- Job: close the lower end of a robot's elbow motor, and hold an encoder reader above it and a slip ring of 0.5 kg below. z = 0 is the joint face of the motor's housing; sizes in mm.
- Housing: 132 across, bore 115.05, six M4 threads on a 123.5 circle from 30 degrees.
- Encoder ring on the shaft: 81 across, underside at z 5. The reader sits at 120 degrees on a face at z 4, with a gap of 0.8 that may stray by 0.2.
- Reader's fixings, measured out from the ring's edge and to each side: two M3 at 8 and ±10, two 3 mm dowels at 4 and ±6.6.
- Slip ring: seats at z -7, pilot 47.96, four M4 on a 68 circle at 45 degrees.
- Motor cable 6 thick at 180 degrees and encoder cable 4 thick at 120, both 49 from the axis, pass through.
- Clean, dry air inside a column; 300 a year.

What matters here is the reader's gap, which depends on how well the plate centres in the housing. A register 114.93 mm across and 4 mm high enters the 115.05 mm bore, so the plate can sit at most 0.06 mm off centre, well inside the 0.2 mm allowed. The dowel holes are reamed tight and set the reader without adjustment.

Everything that must be concentric is round, so the plate is turned from 6061 hollow bar in two chuckings and then drilled on the mill. It is 7 mm thick outside the register and 11 inside, which puts the reader's face 1 mm under the turning ring and gives the M3 and M4 threads their full length through the plate.

The 48 mm bore takes the slip ring's pilot. Two 11 mm holes pass the cables; the one at 120 degrees comes up under the reader, between its screws and dowels.

The part in CadQuery (millimetres):

```python
"""End plate. Here z = 0 is its lower face, where the slip ring seats, 7 below the housing's joint face; the constants ending in _Z are heights above the robot's floor."""

from math import cos, radians, sin
import cadquery as cq

LARGE_PILOT = 0.12
DOWEL_GRIP = 0.02
GLUE = 0.05
SHOULDER_MOTOR = dict(od=115, stack=50, ends=6.5, gap_d=87, bore=72, rim=2.8, slots=24, poles=28)
LEAD_ANGLE = 180
READER_ANGLE = 120
ELBOW_HOUSING_Z, ELBOW_HOUSING_D, END_PLATE_Z, END_PLATE_PCD, END_PLATE_HOLE = 505, 132, 498, 123.5, 48
ENCODER = (60, 81, 8)
READER_SCREWS = (8, 10)
READER_DOWELS = (4, 6.6)
ROTOR_HUB_Z = 510
SLIP_RING_PCD = 68
M4_CLEARANCE = 4.5


def polar(r, angle, x=0, y=0):
    return x + r * cos(radians(angle)), y + r * sin(radians(angle))


STATOR_SEAT = SHOULDER_MOTOR["od"] + GLUE
HOUSING_SPIGOT = STATOR_SEAT - LARGE_PILOT


def reader_spots(out, aside):
    return [polar(s * aside, READER_ANGLE + 90, *polar(ENCODER[1] / 2 + out, READER_ANGLE)) for s in (1, -1)]


END_PLATE_TOP = ROTOR_HUB_Z - 1
END_CABLE_R = 49

# flange, spigot and bore, with their end edges broken
plate = (
    cq.Workplane("XY")
    .circle(ELBOW_HOUSING_D / 2)
    .extrude(ELBOW_HOUSING_Z - END_PLATE_Z)
    .union(cq.Workplane("XY").circle(HOUSING_SPIGOT / 2).extrude(END_PLATE_TOP - END_PLATE_Z))
    .cut(cq.Workplane("XY").circle(END_PLATE_HOLE / 2).extrude(END_PLATE_TOP - END_PLATE_Z))
    .faces("<Z or >Z")
    .edges()
    .chamfer(0.5)
)

result = (
    plate.copyWorkplane(cq.Workplane("XY", origin=(0, 0, END_PLATE_TOP - END_PLATE_Z)))
    # housing screws
    .polarArray(END_PLATE_PCD / 2, 30, 360, 6)
    .hole(M4_CLEARANCE)
    # reader screws, M3
    .pushPoints(reader_spots(*READER_SCREWS))
    .hole(3)
    # reader dowels
    .pushPoints(reader_spots(*READER_DOWELS))
    .hole(3 - DOWEL_GRIP)
    # slip ring screws, M4
    .polarArray(SLIP_RING_PCD / 2, 45, 360, 4)
    .hole(4)
    # cable ways
    .pushPoints([polar(END_CABLE_R, a) for a in (LEAD_ANGLE, READER_ANGLE)])
    .hole(11)
)
```
